A toy finger's segment turns on a 4 mm pin between two fork plates 9.6 mm apart, but its middle board is only 3 mm thick. One of these lies against each side of that board to steady the joint, which carries up to 20 N. From the pin's axis, a cross bar 5 mm high and 3 mm thick passes through 11 mm ahead, at axis height, and widens below the boards from 4.7 mm down. A rubber band runs along both sides of the middle board, its lower edge 6.6 mm above the axis when straight and about 4 mm at 80° of curl. The yearly need is 540,000.

The joint needs length along its pin. With a plate on each side the bearing grows from 3 to 9 mm, and leaves 0.3 mm to each fork plate. A 4.2 mm hole on a 4 mm pin then rocks by 0.2/9, or 1.3°, and no longer by 3.8°.

The plate is laser-cut from 3 mm plywood, 9 mm high, with one hole and one mortise. The mortise grips the cross bar, which keeps the plate in line with the middle board.

Half the height, 4.5 mm, leaves 0.2 mm to the wide part of the bar below and 2.1 mm to the straight band above. At full curl the band comes down onto the plate, so the end there is a plain half-round with no corner to cut it. The outline is the same above and below, so it fits either way up and on either side.

The part in FreeCAD (millimetres):

```python
"""Short eye plate."""

import FreeCAD as App
import Part
from FreeCAD import Vector

BOARD = 3  # the sheets are sorted to within 0.1, and the laser cuts to within 0.1
GRIP = 0.08  # a slot is so much smaller than its tab
PIVOT_HOLE = 4.2
EYE_PLATE_R = 4.5
SECOND = 25
SPINE_BACK = 14
SPINE_END_BACK = 9.5
GUIDE_BAR = 5


def slot(x, y, wide, high):
    """The slot or mortise that grips a tab of this size."""
    w, h = wide - GRIP, high - GRIP
    return Part.makeBox(w, h, BOARD + 2, Vector(x - w / 2, y - h / 2, -1))


def hole(x, y, d):
    return Part.makeCylinder(d / 2, BOARD + 2, Vector(x, y, -1))


def patch(x0, x1, y0, y1):
    return Part.makeBox(x1 - x0, y1 - y0, BOARD, Vector(x0, y0, 0))


def guide_mortise(x, high):
    return slot(x, 0, BOARD, high)


length = SECOND

plate = Part.makeCylinder(EYE_PLATE_R, BOARD)
plate = plate.fuse(patch(0, length - SPINE_END_BACK, -EYE_PLATE_R, EYE_PLATE_R))
plate = plate.removeSplitter()
plate = plate.cut(hole(0, 0, PIVOT_HOLE))
plate = plate.cut(guide_mortise(length - SPINE_BACK, GUIDE_BAR))

result = plate
Part.show(result)
```
